We need a closed side for an electrical cabinet built on a welded tube frame. The frame's face is 980 mm wide and 648 mm high, made of tubes whose edges are rounded to 6 mm. The panel must not stick out past that face on any side.

The two posts are 940 mm apart between centres. Each has M5 threads at the frame's mid-height and 220 mm above and below it. Welding can shift a post by half a millimetre or so. Rails 60 mm high close the frame at top and bottom. The panel carries nothing but an earth wire and the odd knee, and comes off for service. The wire meets its back 250 mm to the right of the frame's middle, seen from outside, and 120 mm below mid-height. The air is dusty. Build rate is 60 cabinets a year.

Nothing loads this part, so a flat steel sheet of 1.5 mm will do, 968 x 632 mm. It is held to posts and rails all round, so I fold no edges.

The sheet stands back 6 mm at the sides and top and 10 mm at the bottom. That keeps its rim on the flat of the tubes, inside their rounded edges, where a seal can close against dust. Bare sheet on the tubes would let dust in, so a soft polyurethane foam strip, 10 x 3 mm, runs round its back between the screws and the opening. The strip's middle lies 9 mm inside the post screws and 14 mm inside the rail screws. The screws are drawn up until it is half as thick.

Held at the posts alone, the top and bottom rims would span 940 mm, and the strip would push them off the rails. So each rail takes three screws too, at the middle and 235 mm to either side, 294 mm above and below the frame's mid-height. I choose a foam that pushes back with no more than 0.01 N/mm² at half its thickness, which is 0.1 N for each millimetre of strip. Over 235 mm that bows the outer 60 mm of the sheet, reckoned as a loose beam, by 5 x 0.1 x 235⁴ / (384 x 210000 x 16.9) = 1.1 mm. The strip then has 1.5 + 1.1 = 2.6 mm to fill and still closes. Over 940 mm the same push would bow the rim 256 times as far.

I ask the frame's designer for six M5 rivet nuts at those places, in 7 mm holes in the rails' outer faces. Their flanges are 1 mm thick and fit under the sheet, which the strip holds about 1.5 mm off the tubes. The rail screws are 16 mm long, because a rivet nut's thread starts behind its crimp; 10 mm is enough at the posts.

Twelve screws hold it, three to each post and three to each rail. Their holes are 6.6 mm for M5, which lets each post be out by 0.8 mm. A button head of 9.5 mm still covers the hole.

It is cut by laser from DC01, and its edges are broken because people lift it off by hand. An earth stud is welded to the back and capped, then the panel is powder coated. The foam strip is stuck on last.

CAD program (CadQuery, mm):

```python
"""Side panel."""

import cadquery as cq


def both(*sizes):
    return [side * size for size in sizes for side in (-1, 1)]


CLEAR = {3: 3.4, 4: 4.5, 5: 5.5, 6: 6.6, 8: 9}
FRAME_X = 980
FRAME_TOP = 738
FRAME_LOW = 90  # underside of the frame
TUBE_W = 40
TUBE_H = 60  # of the rails
CABINET_Z = (FRAME_TOP + FRAME_LOW) / 2
LEG_HOLES = [-220, 0, 220]  # panel screws
RAIL_HOLES = [-235, 0, 235]  # they keep the rims down on the foam strip, which is not drawn
PANEL_T, PANEL_TOP = 1.5, 732
PANEL_LOW, PANEL_INSET = 100, 6


def panel_screws(width):
    return [(u, v) for u in both((width - TUBE_W) / 2) for v in LEG_HOLES]


rail_screws = [(u, v) for u in RAIL_HOLES for v in both((FRAME_TOP - FRAME_LOW - TUBE_H) / 2)]

result = (
    cq.Workplane("XY")
    .box(FRAME_X - 2 * PANEL_INSET, PANEL_TOP - PANEL_LOW, PANEL_T, centered=(True, True, False))
    .edges("|Z")
    .fillet(3)
    .translate((0, (PANEL_TOP + PANEL_LOW) / 2 - CABINET_Z, 0))
    .faces(">Z")
    .workplane(origin=(0, 0, 0))
    .pushPoints(panel_screws(FRAME_X) + rail_screws)
    .hole(CLEAR[6])
)
```
